Holds down the main bearing of a rotary table and gives a fixed mark for reading the table's angle. Heights are from the housing's top face, in mm.

- Bearing: outer ring 47 across, standing 3.0 proud; its solid face starts at 42.5 across. Its width varies by 0 to −0.12, and it must be clamped without matching.
- Housing: six M4 holes, radius 28, at 0, ±45, 135, 180 and 225°. Low-head screws: head 7 × 2.8.
- Table: a hub 41 across turns inside; a disc 65 across turns above, its underside at 7.0. The disc has a scale on its rim.
- The outside is a register, 67 h9, for users' guards.
- The table can pull up with 197 N.
- Index marks every 90°.
- 20,000 a year.

The load is light, 197 / 6 = 33 N a screw, so anodised aluminium 6061-T6 will do. A ring wastes least when it is turned from tube.

The ring must press on the bearing and never on the housing. Its recess is 2.8 mm deep over a bearing that stands 3.0 proud, so it sits 0.2 clear. With the narrowest bearing 0.08 is still left. The price is that the ring bridges a gap, so its screws are tightened gently. The recess fits the 47 mm outer ring, which centres the part.

Its bore is 43 mm. That covers 2 mm of the outer ring, misses the shield and clears the hub by 1 mm all round. The ring is 6.3 mm high, 0.5 below the turning disc, and 3 mm counterbores sink the screw heads. Four fine grooves down the outside run over the top edge, where they meet the scale.

The model, in CadQuery:

```python
"""Bearing retainer: z = 0 on its underside, 0.2 above the housing's top face; body_h, main_z and ring_z are heights from the housing's base."""

from math import cos, radians, sin
import cadquery as cq

m4_clear = 4.5
edge_break, lead_in = 0.3, 0.5
boss_under = 0.04
body_h = 40
main_od = 47
main_w = 9
main_z = 34
ring_gap = 0.2  # it bears on the outer ring, clear of the body, and so clamps any ring 9 +0/-0.12 wide
ring_d, ring_h, ring_bore = 67 - boss_under, 6.5 - ring_gap, 43  # 67 h9
ring_z = body_h + ring_gap
ring_recess = main_z + main_w - ring_z
ring_screw_r, ring_screw_angles = 28, (-45, 0, 45, 135, 180, 225)
ring_cbore_d, ring_cbore_depth = 7.5, 3
index_count = 4
tick_cutter_d, tick_depth = 1.191, 0.15  # round-bottomed marks


def polar(r, angle):
    return r * cos(radians(angle)), r * sin(radians(angle))


ring = (
    cq.Workplane("XZ")
    .polyline([
        (main_od / 2 + edge_break, 0), (ring_d / 2 - edge_break, 0), (ring_d / 2, edge_break), (ring_d / 2, ring_h - lead_in),
        (ring_d / 2 - lead_in, ring_h), (ring_bore / 2 + edge_break, ring_h), (ring_bore / 2, ring_h - edge_break),
        (ring_bore / 2, ring_recess), (main_od / 2, ring_recess), (main_od / 2, edge_break)])
    .close()
    .revolve(360, (0, 0, 0), (0, 1, 0))
    .faces(">Z").workplane(origin=(0, 0, ring_h))
    .pushPoints([polar(ring_screw_r, angle) for angle in ring_screw_angles])
    .cboreHole(m4_clear, ring_cbore_d, ring_cbore_depth)
    # Index lines, which run over the top edge as nicks
    .polarArray((ring_d + tick_cutter_d) / 2 - tick_depth, 0, 360, index_count)
    .hole(tick_cutter_d)
    .polarArray(ring_d / 2 - tick_depth, 0, 360, index_count)
    .hole(tick_cutter_d, lead_in)
)

result = ring
```
